Design the middle of a micro servo's case, which carries the motor, the potentiometer and the foot of the gear train. It must pass a 24 x 13 mm panel opening. Heights are from the servo's underside, x from the output axis. The bottom cover meets it at 4, with lips along both long walls from x = -2.55 to 13.35, 0.45 thick, 0.6 high and 11.3 apart outside. The top cover meets it at 15.5, is 23 x 12.2 there and has 1 mm walls and a 2.7 mm post round each screw. The motor comes from below at x = 11.6: 10 mm round with flats 8 apart along x, top at 14.9, and a 3.6 mm bush above. The potentiometer is 9 mm square, less its two corners at the -x end, which are cut off 2.7 mm along each side to clear the screws, top at 14.6, with a 4 mm bush on the output axis and, at its two y faces, 3.2 mm wide hooks that catch at 16. A 1 mm gear pin stands at x = 6 with its foot at 14.2 and a 9.7 mm gear from 16.2. A gear at 17.2 on the output axis brings down any push on the horn. Four 1 mm screws pass at x = -4.55 and 15.35, y = ±4.55. We need 40,000 a year.

One ABS moulding locates the foot of all three gear axes, so their spacing there comes from a single tool. A deck from 14.6 to 16 carries everything. Its top 0.5 mm stands inside the top cover's walls with 0.05 mm of play and locates that cover.

The motor's bush presses into a 3.56 mm hole, its top sits in a shallow recess, and a pad against one flat stops it turning. The potentiometer's bush has a 4.04 mm hole, with two slots for the hooks. The pin gets a 2.9 mm boss and a seat 1.9 mm deep, 0.01 mm under its size. A 6 mm ring rises to 17.1 and takes the gear's push past the potentiometer, cut away on the side toward the pin's first gear.

Walls are 1.05 mm, which leaves 10.1 mm inside at the deck for the 10 mm motor. The screws at the output end run in posts. At the other end the screw's axis is only 0.9 mm from the motor, so they run free.

The model, in build123d:

```python
"""Middle case."""

import math
from build123d import *

UP = (Align.CENTER, Align.CENTER, Align.MIN)
DOWN = (Align.CENTER, Align.CENTER, Align.MAX)
DRAFT = 0.5
LEAN = math.tan(math.radians(DRAFT))
CASE_L = 23
CASE_W = 12.2
CASE_R = 0.8
WALL = 1
MIDDLE_WALL = 1.05
AXIS_IN = CASE_W / 2
CASE_MID = CASE_L / 2 - AXIS_IN
LOW_SEAM, TOP_SEAM, DECK_UNDER, DECK_TOP = 4, 15.5, 14.6, 16
SPREAD = (TOP_SEAM - LOW_SEAM) * LEAN  # the case is widest at the lower seam
LIP, LIP_H, LIP_PLAY = 0.45, 0.6, 0.05
SCREW_IN = 1.55
SCREW_D = 1
POST_R = 1.5
TOP_POST_R = 0.4 * SCREW_D + 0.95
STAGES = [(0.2, 9, 47), (0.25, 9, 39), (0.3, 9, 31), (0.4, 7, 23)]
WHEEL_Z = [(16.2, 17), (17.2, 18.4), (18.6, 20.8), (21, 24.9)]
END_PLAY = 0.1
GEAR_ROOM = 10.4
LEAD_IN = 0.3
PIN_X = STAGES[3][0] * (STAGES[3][1] + STAGES[3][2]) / 2
MOTOR_X = PIN_X + STAGES[0][0] * (STAGES[0][1] + STAGES[0][2]) / 2
PIN_D = 1
PIN_Z = 14.2
PIN_BOSS = 2.9
PIN_FIT = 0.01
THRUST_D = 6  # a push on the horn goes through the second gear into this ring on the deck, past the potentiometer
MOTOR_D = 10
MOTOR_FLATS = 8
MOTOR_BUSH = 3.6
MOTOR_TOP = 14.9
POT_W = 9
POT_BUSH = 4
HOOK_W = 3.2
HOOK_T = 0.9
HOOK_ROOM = 0.5


def row(centre, step, count):
    return [centre + step * (k - (count - 1) / 2) for k in range(count)]


def case_screws():
    return [(x, y) for x in row(CASE_MID, CASE_L - 2 * SCREW_IN, 2) for y in row(0, CASE_W - 2 * SCREW_IN, 2)]


def case_outline(inset=0.0):
    with BuildSketch() as outline:
        with Locations((CASE_MID, 0)):
            RectangleRounded(CASE_L - 2 * inset, CASE_W - 2 * inset, max(CASE_R - inset, 0.2))
    return outline.sketch


def case_room(inset, post_r, posts=4):
    """The inside of the case, less the screw posts."""
    with BuildSketch() as room:
        add(case_outline(inset))
        with Locations(*case_screws()[:posts]):
            Circle(post_r, mode=Mode.SUBTRACT)
    return room.sketch


def motor_outline(grow=0.0):
    with BuildSketch() as outline:
        Circle(MOTOR_D / 2 + grow)
        Rectangle(MOTOR_FLATS + 2 * grow, 2 * MOTOR_D, mode=Mode.INTERSECT)
    return outline.sketch


def case_lip(play=0.0):
    """The step along the inside of both long walls, by which the bottom cover sits in the middle case"""
    with BuildSketch() as lip:
        with Locations((CASE_MID, 0)):
            length = CASE_L - 2 * (SCREW_IN + POST_R + 0.5 - play)
            Rectangle(length, CASE_W + 2 * (SPREAD - WALL + LIP + play))
            Rectangle(length, CASE_W + 2 * (SPREAD - WALL - 4 * play), mode=Mode.SUBTRACT)
    return lip.sketch


with BuildPart() as case:
    extrude(Pos(0, 0, LOW_SEAM) * case_outline(-SPREAD), TOP_SEAM - LOW_SEAM, taper=DRAFT)
    extrude(Pos(0, 0, TOP_SEAM) * case_room(WALL + LIP_PLAY, TOP_POST_R + LIP_PLAY), DECK_TOP - TOP_SEAM)  # the deck locates the top cover
    chamfer(case.edges().group_by(Axis.Z)[-1], LEAD_IN)
    lean = (DECK_UNDER - LOW_SEAM) * LEAN
    # beside the motor the screws run free
    loft([Pos(0, 0, LOW_SEAM) * case_room(MIDDLE_WALL - SPREAD, POST_R, 2), Pos(0, 0, DECK_UNDER) * case_room(MIDDLE_WALL - SPREAD + lean, POST_R + lean, 2)], mode=Mode.SUBTRACT)
    extrude(Pos(0, 0, LOW_SEAM) * case_lip(LIP_PLAY), LIP_H + LIP_PLAY, mode=Mode.SUBTRACT)  # rebate for the bottom cover
    extrude(Pos(MOTOR_X, 0, DECK_UNDER) * motor_outline(0.03), MOTOR_TOP - DECK_UNDER, taper=15, mode=Mode.SUBTRACT)  # recess for the motor
    with Locations((MOTOR_X + MOTOR_FLATS / 2 + 0.03, 0, DECK_UNDER)):  # pad that clocks the motor by its flat
        Box(WALL, 4, 2.5, align=(Align.MIN, Align.CENTER, Align.MAX))
    pin_boss_top = WHEEL_Z[0][0] - END_PLAY
    with Locations((PIN_X, 0, pin_boss_top)):  # seat of the gear pin, with a lead-in
        Cylinder(PIN_BOSS / 2, pin_boss_top - PIN_Z + WALL, align=DOWN)
        Cylinder((PIN_D - PIN_FIT) / 2, pin_boss_top - PIN_Z, align=DOWN, mode=Mode.SUBTRACT)
        Cone(PIN_D / 2 - 0.1, PIN_D / 2 + 0.2, LEAD_IN, align=DOWN, mode=Mode.SUBTRACT)
    with BuildSketch(Plane.XY.offset(DECK_TOP)):  # thrust ring under the second gear, open toward the first
        Circle(THRUST_D / 2)
        with Locations((PIN_X, 0)):
            Circle(GEAR_ROOM / 2, mode=Mode.SUBTRACT)
    extrude(amount=WHEEL_Z[1][0] - END_PLAY - DECK_TOP)
    with BuildSketch(Plane.XY.offset(DECK_UNDER)):  # seats of potentiometer and motor, slots for the hooks
        Circle(POT_BUSH / 2 + 0.02)
        with Locations((MOTOR_X, 0)):
            Circle(MOTOR_BUSH / 2 - 0.02)
        with GridLocations(1, POT_W - HOOK_T - HOOK_ROOM, 1, 2):
            Rectangle(HOOK_W + 0.1, HOOK_T + HOOK_ROOM + 0.04)
    extrude(amount=WHEEL_Z[1][0] - DECK_UNDER, mode=Mode.SUBTRACT)
    for x, z, bush in ((0, DECK_UNDER, POT_BUSH), (MOTOR_X, MOTOR_TOP, MOTOR_BUSH)):  # lead-ins
        with Locations((x, 0, z)):
            Cone(bush / 2 + 0.25, bush / 2 - 0.05, LEAD_IN, align=UP, mode=Mode.SUBTRACT)
    hole, half = SCREW_D / 2 + 0.03, (TOP_SEAM - LOW_SEAM) / 2
    with Locations(*[(x, y, LOW_SEAM + half) for x, y in case_screws()[:2]]):  # screw holes, drafted from both ends
        Cone(hole, hole + half * LEAN, half, align=UP, mode=Mode.SUBTRACT)
        Cone(hole + half * LEAN, hole, half, align=DOWN, mode=Mode.SUBTRACT)
    with Locations(*[(x, y, DECK_UNDER) for x, y in case_screws()[2:]]):
        Cylinder(hole, TOP_SEAM - DECK_UNDER, align=UP, mode=Mode.SUBTRACT)

result = case.part
```
